Each side of a motor control section needs an upright member that holds the insulating bus support; the left one also holds the left edges of the unit shelves. From the side plate's outer face (x), the cabinet front (y) and mid-height (z), it lies on the 2 mm plate between z -1,122 and +1,121 and leaves a bus window open at y 231 to 361, z ±414; shelves 2.5 mm thick reach in to x 14 at z -985.6 and every 165.1 above, twelve in all, have a slot at x 22 to 28, y 185 to 189, and tilt 17 degrees to come out. Cross members meet it at y 186, x 16, z -1,006, 1,021 and 1,111, a 3/8-inch earth bolt at z 1,066, and the bus support at y 279, x 34, z ±472 and ±962. The right one also takes a wireway cover's screws at y 186, x 16, z ±577.9, ±908.1, -412.8 and 743. Where a row of sections ends, the tips of #10 closing-plate screws come through the side plate to x 4.35, at y 205, z 0, ±210, ±420 and ±1,003, and must pass freely. A shelf brings 150 N, and 4,000 rails a year serve left and right sides.

Two mounting planes, at y 186 and y 279, suggest a channel: 2 mm DC01, laser-cut and bent, with its web on the side plate. The front flange reaches x 27 and the rear one x 44, round the support's screws at x 34.

Each shelf enters a slit 14.5 mm deep. The slit is 3.5 mm high at its inner end and 7.5 at the mouth, so the shelf can tilt in it. A hook 4 mm wide and 2.5 high stands in the mouth; the shelf's slot drops over it and can't be pulled off sideways. The shelf rests on about 8 × 2 mm of edge: 150 / 16 = 9 MPa.

Behind y 231 the web and rear flange are cut away over ±414 mm, which keeps the bus window open. The holes for cross members and earth bolt are repeated at the opposite end, so the same rail, turned over, fits the right side, where its slits stay empty.

CAD program (FreeCAD, mm):

```python
"""Bus rail. Channel inside each side plate, about its mid-height: pans hook into its front flange, the bus support lies on its rear one."""

import FreeCAD as App
import Part
from FreeCAD import Vector

WIDTH, DEPTH, HEIGHT = 508, 381, 2286
CENTRE, MID = WIDTH / 2, HEIGHT / 2
WIREWAY = 152.4  # height of the top and bottom wireways
PITCH, SPACES = 165.1, 12
SILL = 5  # from a unit step up to the edges that carry its pan
LEVELS = [WIREWAY + SILL + PITCH * k for k in range(SPACES)]  # where a pan can lie
ROWS = [WIREWAY + PITCH * (k + 0.5) for k in range(SPACES)]  # where a unit can plug in
SHEET = 2
PILOT_10 = 4.1
CLEAR_14 = 7  # hole for 1/4-20
CLEAR_38 = 10.5  # hole for 3/8-16
WINDOW_Y, WINDOW_HEIGHT = (231, 361), 828
WIREWAY_Z = (77, HEIGHT - 77)  # middles of the horizontal wireways
CLOSING_Y = (30, 205, 369)  # columns of the closing plates' screws
CLOSING_RISE = 63
CLOSING_PITCH = 210
WIREWAY_CLOSING_HOLES = [(y, dz) for y in CLOSING_Y[:2] for dz in (-CLOSING_RISE, CLOSING_RISE)]
BUS_CLOSING_HOLES = [(y, CLOSING_PITCH * k) for y in CLOSING_Y[1:] for k in range(-2, 3)]
WIREWAY_CLOSING_SCREWS = [(y, z + dz) for z in WIREWAY_Z for y, dz in WIREWAY_CLOSING_HOLES]
BUS_CLOSING_SCREWS = [(y, MID + dz) for y, dz in BUS_CLOSING_HOLES]
RAIL_Y, RAIL_REAR_Y = 186, 279  # front faces of the two flanges
RAIL_FLANGE, RAIL_REAR_FLANGE, RAIL_LENGTH = 27, 44, 2238
RAIL_HOLE_X = 16
NOTCH_RISE, NOTCH_HEIGHT, NOTCH_DEPTH = 21, 17, 4
SLIT_HEIGHT, SLIT_MOUTH, SLIT_DEPTH, SLIT_HOLE_DROP = 3.5, 7.5, 14.5, 15  # the slits widen upward, so that a pan can tilt in them
HOOK_WIDTH, HOOK_HEIGHT = 4, 2.5  # stands in the mouth of each slit and in the slot of a pan, which it holds against a pull to the right
BAFFLE_SCREW_Z = (WIREWAY_Z[1] - 45, WIREWAY_Z[1] + 45)
TIE_SCREW_Z = 137
WING_RIBS = (472, 687, 962)
WING_SCREW_X = 220


def prism(points, way):
    """Closed outline through the points, extruded along way."""
    points = [Vector(*p) for p in points]
    return Part.Face(Part.makePolygon(points + points[:1])).extrude(way)


def bend(shape, x, r):
    """Round the upright edges that stand at x."""
    edges = [e for e in shape.Edges if abs(e.CenterOfMass.x - x) < 1e-4 and abs(e.CenterOfMass.z) < 1e-4]
    return shape.makeFillet(r, edges)


def holes(d, way, places):
    """Cylinders from the places along way, as long as way."""
    return [Part.makeCylinder(d / 2, way.Length, Vector(*p), way) for p in places]


t = SHEET
back, right = Vector(0, t, 0), Vector(t, 0, 0)  # through the flanges and through the web

channel = [
    (RAIL_FLANGE, RAIL_Y),
    (t, RAIL_Y),
    (t, RAIL_REAR_Y + t),
    (RAIL_REAR_FLANGE, RAIL_REAR_Y + t),
    (RAIL_REAR_FLANGE, RAIL_REAR_Y),
    (2 * t, RAIL_REAR_Y),
    (2 * t, RAIL_Y + t),
    (RAIL_FLANGE, RAIL_Y + t),
]
rail = prism([(x, y, -RAIL_LENGTH / 2) for x, y in channel], Vector(0, 0, RAIL_LENGTH))
rail = bend(rail, t, 2 * t)
rail = bend(rail, 2 * t, t)  # inside radii are one thickness

window = Part.makeBox(RAIL_REAR_FLANGE, DEPTH - WINDOW_Y[0], WINDOW_HEIGHT, Vector(0, WINDOW_Y[0], -WINDOW_HEIGHT / 2))
rail = rail.cut(window)

notch = Part.makeBox(2 * NOTCH_DEPTH, t, NOTCH_HEIGHT, Vector(RAIL_FLANGE - NOTCH_DEPTH, RAIL_Y, NOTCH_RISE - NOTCH_HEIGHT / 2))
rail = rail.cut([notch.translated(Vector(0, 0, z - MID)) for z in ROWS])

outline = [
    (-SLIT_DEPTH, 0),
    (-HOOK_WIDTH, 0),
    (-HOOK_WIDTH, HOOK_HEIGHT),
    (0, HOOK_HEIGHT),
    (0, SLIT_MOUTH),
    (-SLIT_DEPTH, SLIT_HEIGHT),
]
slit = prism([(RAIL_FLANGE + x, RAIL_Y, z) for x, z in outline], back)
rail = rail.cut([slit.translated(Vector(0, 0, z - MID)) for z in LEVELS])

ends = [way * (z - MID) for z in (*BAFFLE_SCREW_Z, TIE_SCREW_Z) for way in (-1, 1)]
steps = [z - MID for z in ROWS] + [z - MID - SLIT_HOLE_DROP for z in LEVELS[1:]]
rail = rail.cut(holes(PILOT_10, back, [(RAIL_HOLE_X, RAIL_Y, z) for z in ends + steps]))
rail = rail.cut(holes(CLEAR_38, back, [(RAIL_HOLE_X, RAIL_Y, z - MID) for z in WIREWAY_Z]))
rail = rail.cut(holes(PILOT_10, back, [(CENTRE - WING_SCREW_X, RAIL_REAR_Y, way * z) for z in WING_RIBS for way in (-1, 1)]))
rail = rail.cut(holes(CLEAR_14, right, [(t, y, z - MID) for y, z in WIREWAY_CLOSING_SCREWS + BUS_CLOSING_SCREWS]))

result = rail
Part.show(result)
```
